- A driven wheel for a small six-wheel rover used on smooth floors, ramps and 30 mm steps.
- Motor shaft: nylon, 5.4 mm round with two flats 3.7 apart. It stands 9 mm out of a gearbox whose face lies 18 mm inboard of the wheel's centre plane.
- Motor: 80 rpm, 0.17 N m when stalled. The rover must reach 0.2 m/s.
- Neighbours: a screw head 38.8 mm above the axle, and a motor fork that begins 14.8 mm inboard of the centre plane, with bolt ends that stand out toward the wheel, to 13.9 mm from that plane.
- Knocks of up to 40 N from below.
- The wheel must stay on when the rover is lifted, and come off for repair.
- Stored at up to 50 °C.
- 600 a year.

The step sets the size: its edge should lie below the axle, so that a push helps to lift the wheel, and the radius should therefore exceed 30 mm. A diameter of 65 mm does this, leaves 6 mm under the screw head, and gives 0.27 m/s at 80 rpm.

The shaft ends 9 mm short of the wheel's centre plane. A 14 mm hub therefore reaches inward past the rim, to 0.4 mm from the gearbox. The bore takes in 8.6 mm of the shaft.

PETG is printed on the closed outer face, so bore and tread groove stand upright. A print can't hold a 0.05 mm press fit, so a broach finishes the bore, and its chips fall into the 3 mm core hole behind. Plastic creeps, so a cone-point set screw in a brass insert also bites into one flat and holds the wheel if the press fit slackens.

Bare PETG slips, so a shallow groove takes a rubber band 20 mm wide, which stands 0.5 mm proud. Five rounded windows lighten the face.

CAD program (CadQuery, mm):

```python
"""Wheel. z runs inward from the closed face; one window lies on +y, and the set screw opposite."""

import math

import cadquery as cq

WHEEL_D, WHEEL_W = 65, 25
M3_INSERT = 4
WHEEL_INSERT_DEPTH = 4.4
LEAD_IN = 0.4
RIM_R, DISC_T, WHEEL_EDGE = 23, 5, 2
TREAD_W, TREAD_T, TREAD_PROUD = 20, 1, 0.5  # a rubber band in a shallow groove gives the grip for climbing
WINDOWS, WINDOW_HALF, WINDOW_APEX, WINDOW_R = 5, 29, 11.8, 22.8  # count, half angle, inner and outer radius
WINDOW_TIP_R, WINDOW_APEX_R, WINDOW_EDGE = 2.2, 6, 1.6
WHEEL_HUB_D, WHEEL_HUB_END = 14, 30.1
WHEEL_CORE_D, SHAFT_PRESS = 3, 0.05
SET_SCREW_Z = 26.5
SET_SCREW_HOLE = 3.2
SHAFT_D, SHAFT_FLAT, SHAFT_OUT = 5.4, 3.7, 9
MOTOR_IN = 18  # from the wheel's centre plane to the gearbox

SHAFT_TIP = WHEEL_W / 2 + MOTOR_IN - SHAFT_OUT  # from the wheel's face; the shaft stops on the bore's floor


def shaft_bore():
    """A press fit on the TT motor's shaft, 5.4 with two flats."""
    depth = WHEEL_HUB_END - SHAFT_TIP
    plane = cq.Workplane("XY", origin=(0, 0, SHAFT_TIP))
    flats = plane.rect(2 * SHAFT_D, SHAFT_FLAT - SHAFT_PRESS).extrude(depth)
    return plane.circle((SHAFT_D - SHAFT_PRESS) / 2).extrude(depth).intersect(flats)


rim, bed, disc = WHEEL_D / 2 - TREAD_PROUD, WHEEL_D / 2 - TREAD_T, RIM_R + 2 * WINDOW_EDGE
tip_x = WINDOW_R * math.sin(math.radians(WINDOW_HALF))
tip_y = WINDOW_R * math.cos(math.radians(WINDOW_HALF))
window = (
    cq.Workplane("XY")
    .moveTo(tip_x, tip_y)
    .threePointArc((0, WINDOW_R), (-tip_x, tip_y))
    .lineTo(0, WINDOW_APEX)
    .close()
    .extrude(DISC_T)
    .edges("|Z").edges("<Y").fillet(WINDOW_APEX_R)
    .edges("|Z").edges(">Y").fillet(WINDOW_TIP_R)
)

wheel = cq.Workplane("XY").circle(disc).extrude(DISC_T)
for i in range(WINDOWS):
    wheel = wheel.cut(window.rotate((0, 0, 0), (0, 0, 1), i * 360 / WINDOWS))
# the windows' edges, without the disc's own outline
wheel = wheel.faces("|Z").edges().filter(lambda e: e.Length() < 2 * WINDOW_R).fillet(WINDOW_EDGE)

bulge = WHEEL_EDGE * (1 - math.sqrt(0.5))  # from a sharp corner's sides to the middle of its rounding
half = (
    cq.Workplane("XZ")
    .moveTo(disc, 0)
    .lineTo(rim - WHEEL_EDGE, 0)
    .threePointArc((rim - bulge, bulge), (rim, WHEEL_EDGE))
    # the tread's groove, with 45 degree flanks
    .lineTo(bed, (WHEEL_W - TREAD_W) / 2)
    .lineTo(bed, (WHEEL_W + TREAD_W) / 2)
    .lineTo(rim, WHEEL_W - WHEEL_EDGE)
    .threePointArc((rim - bulge, WHEEL_W - bulge), (rim - WHEEL_EDGE, WHEEL_W))
    .lineTo(RIM_R + WHEEL_EDGE, WHEEL_W)
    .threePointArc((RIM_R + bulge, WHEEL_W - bulge), (RIM_R, WHEEL_W - WHEEL_EDGE))
    .lineTo(RIM_R, DISC_T / 2)
    .lineTo(disc, DISC_T / 2)
    .close()
)
wheel = wheel.union(half.revolve(360, (0, 0, 0), (0, 1, 0)))

wheel = wheel.union(cq.Workplane("XY").circle(WHEEL_HUB_D / 2).extrude(WHEEL_HUB_END))
wheel = wheel.edges(cq.selectors.NearestToPointSelector((0, 0, DISC_T))).fillet(WHEEL_EDGE)
wheel = wheel.cut(shaft_bore())
wheel = wheel.faces(">Z").edges().filter(lambda e: e.Length() < WHEEL_HUB_D).chamfer(LEAD_IN)
wheel = (
    wheel.copyWorkplane(cq.Workplane("XY", origin=(0, 0, WHEEL_HUB_END)))
    .hole(WHEEL_CORE_D, WHEEL_HUB_END - DISC_T / 2)
)
wheel = (
    wheel.copyWorkplane(cq.Workplane("XZ", origin=(0, -WHEEL_HUB_D / 2, SET_SCREW_Z)))
    .cboreHole(SET_SCREW_HOLE, M3_INSERT, WHEEL_INSERT_DEPTH, WHEEL_HUB_D / 2)
)

result = wheel
```
